Furniture should meet something soft when our floor robot touches it. The robot weighs 2.05 kg and drives at 0.3 m/s; its sprung bumper takes up only 0.007 J before it reaches its stop.

Please design the soft facing for the bumper. The bumper is a half ring of ABS whose outer radius is 150 mm at 18.2 mm above the floor, leaning inward by 1 degree as it rises. The facing must cover at least 50 degrees to each side of straight ahead. A window begins 45 mm above the floor and must stay free, and the bumper's lower edge is at 18.2 mm. The robot's foremost point, this part included, has to be 151.2 mm from its centre, as the dock is set for that. It must not mark painted skirting or peel off. 60,000 a year.

The robot brings 0.5 x 2.05 x 0.3² = 0.09 J, far more than the bumper's springs take, so the rest goes into this facing and whatever it meets. I use TPE, which is soft and can be moulded. Oil or pigment from a common grade can stain paint, so order a non-staining one and rub it on painted skirting before it is approved. TPE also takes glue poorly: prime the strip's back before it is glued to the ABS, and test the bond by peeling.

The dock's distance settles the thickness: at the strip's height the bumper's radius is about 149.8 mm, which leaves 1.4 mm. That softens the touch but won't absorb it all, so the force of a full-speed hit has to be tested.

The strip runs from 27 to 37 mm above the floor, below the window, and to 125 mm on each side, which is 56 degrees from the front. Its 3 mm corners give a fingernail less to lift.

I mould it to the bumper's curve and lean. A flat strip bent round would pull at the glue on its ends. It draws to the front, and the parting line runs at half its thickness.

The model, in CadQuery:

```python
"""Bumper strip."""

import math
import cadquery as cq

DRAFT = 1
BUMPER_R = 150
BUMPER_Z = 18.2
STRIP_X, STRIP_Z, STRIP_T = 125, (27, 37), 1.4


def bumper_r(z):
    return BUMPER_R - (z - BUMPER_Z) * math.tan(math.radians(DRAFT))


def band(inner, outer, z0=BUMPER_Z - 1, z1=70):
    """A ring that follows the bumper's wall, between two distances from its outside."""
    return (
        cq.Workplane("YZ")
        .polyline([
            (bumper_r(z0) + inner, z0),
            (bumper_r(z0) + outer, z0),
            (bumper_r(z1) + outer, z1),
            (bumper_r(z1) + inner, z1),
        ])
        .close()
        .revolve(360, (0, 0), (0, 1))
    )


oblong = (
    cq.Workplane("XZ", origin=(0, -70, 0))
    .center(0, sum(STRIP_Z) / 2)
    .rect(2 * STRIP_X, STRIP_Z[1] - STRIP_Z[0])
    .extrude(90)
    .edges("|Y")
    .fillet(3)
)

strip = band(0, STRIP_T).intersect(oblong)

result = strip
```
